- Job: hook one corner of a water block's frame under a catch on the socket plate, so the block cannot rock while its nuts are tightened. Worked by finger.
- Origin: nut axis on the frame's pocket floor; x to the frame's end, y to its side, z up.
- Catch: centred at x 7.5, y −7.3, underside z −9. It pulls down with 50 N; whatever it holds must move 4.5 mm sideways to get free.
- Frame: 4 mm floor, with a notch from x 3.05 outward, y −11.6 to −3.6.
- Retainer: pivot groove 1.7 mm square, x −5.6 to 3.4, centred at y −7.3, z 0.85; a 1.8 mm slot at z 3.4, open outward from x 0.2, for a free end; a detent dome, radius 2.8 mm, centred at (4.2, −3.6, 8.3), to be sprung over; a heel, 4 mm high, with its face at x −6.65, y −7.3 to −2.6, which backs the inner leg against the dome's thrust.
- The nut, 8.8 mm across, needs driver access from above when locked.
- Dry air, 60 °C. Yearly need: 3,000.

Hook, pivot, lever and spring can all be one length of wire, so I bend it from 1.5 mm stainless spring steel 301, which has 0.1 mm of play all round in the groove.

The foot lies at z = −10.9, so its top sits 1.15 mm under the catch when locked. It hangs plumb below the pivot, and the catch's pull cannot turn it. A 30° swing moves it 11.75 × sin 30° = 5.9 mm. The foot rises on its arc: 4.5 mm out it is 11.75 − √(11.75² − 4.5²) = 0.90 mm higher, which leaves 0.25 mm under the catch. A foot at z = −10 has only 0.25 mm to spare when locked and rises 0.98 mm, so it strikes the catch and can neither lock nor unlock. The socket plate must be clear down to z = −11.65, which is to be checked against the socket drawing before the wire is made. But a locked corner can lift 1.15 mm before the catch holds it, so the block can still rock that far, and the job is missed. No foot height cures this, as the gap must take up the foot's rise. To hold the block within 0.25 mm, the hook must slide out level instead of swinging, which takes a new wire and retainer. The brief fixes the retainer, so I put the choice to the lead engineer: both parts drawn anew for a sliding hook, or this swinging one with its 1.15 mm of rock. The model below has the swinging hook. The 50 N pulls 4.6 mm from where the wire leaves the floor: 230 / 0.331 = 695 MPa, or about 920 with the bend's curvature, against roughly 1,350 at yield.

Above the pivot, a loop about 15 mm wide straddles the nut and leans outward when locked, which leaves the driver its way in. Its finger bar is 23 mm from the pivot, for an easy push. The outer leg runs past the dome and ends in a tip in the slot. The model shows the wire as it sits when locked, just touching the dome. The corner between outer leg and finger bar is bent 4.5° further than drawn, so that the legs pinch dome and heel. Bend radii are 2.25 mm or more, for a CNC bender.

The model, in OpenSCAD:

```openscad
// Wire right, as it sits when locked.

$fn = 96;

GROOVE_W = 1.7;
WIRE_D = 1.5;
BEND_R = 2.25;
PIVOT_Y = -7.3;
PIVOT_Z = GROOVE_W / 2;
TIP_Y = -6.8;
TIP_Z = 3.4;
FOOT_Z = -10.9;  // plumb under the pivot, so that the catch's pull cannot turn the wire; low enough to pass the catch as it rises on its arc
WIRE = [
    [[2, TIP_Y, TIP_Z], 0],  // tip
    [[6.7, TIP_Y, TIP_Z], BEND_R],  // outer leg, which presses on the detent dome
    [[8, 10.4, 15.8], 5.8],  // finger bar
    [[-6.8, 9.4, 15.2], BEND_R],  // inner leg
    [[-7.1, 4.5, 10.8], 10],  // its slight set
    [[-7.5, PIVOT_Y, PIVOT_Z], BEND_R],  // pivot
    [[5.4, PIVOT_Y, PIVOT_Z], BEND_R],  // leg through the notch
    [[4.3, PIVOT_Y, FOOT_Z], BEND_R],  // foot, which swings under the bolster plate's catch
    [[8.5, PIVOT_Y, FOOT_Z], 0],
];

function unit(v) = v / norm(v);

// Stations [point, direction] along the arc that rounds a corner
function bend(before, corner, after, r) =
    let (
        back = unit(before - corner),
        ahead = unit(after - corner),
        half = acos(back * ahead) / 2,
        setback = r / tan(half),
        bend_start = corner + back * setback,
        inward = unit(ahead - (ahead * back) * back),
        turn = 180 - 2 * half,
        steps = ceil(turn * $fn / 360)
    )
    [for (i = [0 : steps])
        let (a = turn * i / steps)
        [
            bend_start + r * ((1 - cos(a)) * inward - sin(a) * back),
            sin(a) * inward - cos(a) * back
        ]
    ];

// One vector square to the path at each station, carried along without twist
function normals(path, up, k = 0) =
    k == len(path) ? [] :
    let (
        dir = path[k][1],
        n = unit(up - (up * dir) * dir)
    )
    concat([n], normals(path, n, k + 1));

// Round bar of diameter d along the stations of a path
module sweep_round(path, d, up) {
    n = $fn;
    last = len(path) - 1;
    us = normals(path, up);
    points = [
        for (k = [0 : last])
            let (u = us[k], v = cross(path[k][1], u))
            for (i = [0 : n - 1])
                let (a = 360 * i / n)
                path[k][0] + d / 2 * (cos(a) * u + sin(a) * v)
    ];
    sides = [
        for (k = [0 : last - 1], i = [0 : n - 1])
            let (
                j = (i + 1) % n,
                p = k * n,
                q = p + n
            )
            each [[p + i, q + i, q + j], [p + i, q + j, p + j]]
    ];
    start_cap = [for (i = [0 : n - 1]) i];
    end_cap = [for (i = [n - 1 : -1 : 0]) last * n + i];
    polyhedron(points, concat([start_cap], sides, [end_cap]), convexity = 10);
}

end = len(WIRE) - 1;
path = concat(
    [[WIRE[0][0], unit(WIRE[1][0] - WIRE[0][0])]],
    [for (i = [1 : end - 1])
        each bend(WIRE[i - 1][0], WIRE[i][0], WIRE[i + 1][0], WIRE[i][1])],
    [[WIRE[end][0], unit(WIRE[end][0] - WIRE[end - 1][0])]]
);

sweep_round(path, WIRE_D, up = [0, 0, 1]);
```
